Design the loop that hangs a class II workshop tool on a hook by its tail. Dimensions start from the tail's flat outer face, midway between its two slots.

- Pull: 50 N, shared by both ends.
- Slots: 4.2 mm wide, 15.2 mm high, centred 26.5 mm to each side.
- Posts: one behind each slot, pointing towards the middle, axis 18 mm inside the face. They widen from 6.2 mm at the tip to 6.4 mm at the loop. A fan frame later covers the tips.
- A rib limits the depth inside to 26.2 mm.
- Each housing half carries one post; the second end is hooked on while they lie open.
- Outside, keep the middle 40 mm of the face clear for air and the mains plug. Stay within 73 mm across and 130 mm behind.
- Mains wiring runs nearby inside. Expect dust, oil and traces of fuel.
- Quantity: 10,000 a year.

The second end has to be hooked on with the housing open, so the loop must bend. It also reaches in among mains wiring, so it should not be metal. NBR rubber does both and stands oil and fuel. Common black grades can conduct through their carbon black, though, so the loop must be ordered in one filled with silica or clay instead, with a volume resistivity of at least 10⁸ Ω·cm. The loop is compression moulded, parted at half its width, with a pin from each side forming an eye.

It is a U-shaped band, 19 mm wide and 4 mm thick. Its legs stand 49 mm apart inside, clear of the air intake and plug, and it reaches 58 mm behind the tail.

Each leg narrows to a 15 mm tongue that passes the slot. A 2 mm step on either edge stops the band at the tail's face.

A 6.7 mm eye slips over the 6.4 mm post. Beside it remain 2 x 4.15 x 4 = 33 mm² of rubber, so 25 N gives 0.75 MPa. Once the fan covers the post's tip, the eye cannot slide off.

CAD program (CadQuery, mm):

```python
"""Hanging loop. x = 0 is the tail's face; each end has a tongue with an eye, which goes through the wall."""

import cadquery as cq

FIT = 0.25  # all round the post's tip
BOSS_D = 6.2
LOOP_Y = 26.5
LOOP_REACH = 58
LOOP_W = 19
LOOP_T = 4
TONGUE_L, TONGUE_W, EYE_X = 26, 15, 18  # each eye lies on a post of its shell, and the fan's frame covers the post's tip

straight = LOOP_REACH - LOOP_Y - LOOP_T / 2
r_out = LOOP_Y + LOOP_T / 2
r_in = LOOP_Y - LOOP_T / 2

loop = (
    cq.Workplane("XY")
    .moveTo(0, r_out)
    .lineTo(-straight, r_out)
    .threePointArc((-straight - r_out, 0), (-straight, -r_out))
    .lineTo(0, -r_out)
    .lineTo(0, -r_in)
    .lineTo(-straight, -r_in)
    .threePointArc((-straight - r_in, 0), (-straight, r_in))
    .lineTo(0, r_in)
    .close()
    .extrude(LOOP_W / 2, both=True)
    .faces("|Z")
    .edges("not |Y")
    .fillet(0.6)
)

tongues = (
    cq.Workplane("XY")
    .pushPoints([(0, LOOP_Y), (0, -LOOP_Y)])
    .box(TONGUE_L, LOOP_T, TONGUE_W, centered=(False, True, True))
)
eyes = (
    cq.Workplane("XZ")
    .center(EYE_X, 0)
    .circle(BOSS_D / 2 + FIT)
    .extrude(3 * LOOP_Y / 2, both=True)
)

result = loop.union(tongues).cut(eyes)
```
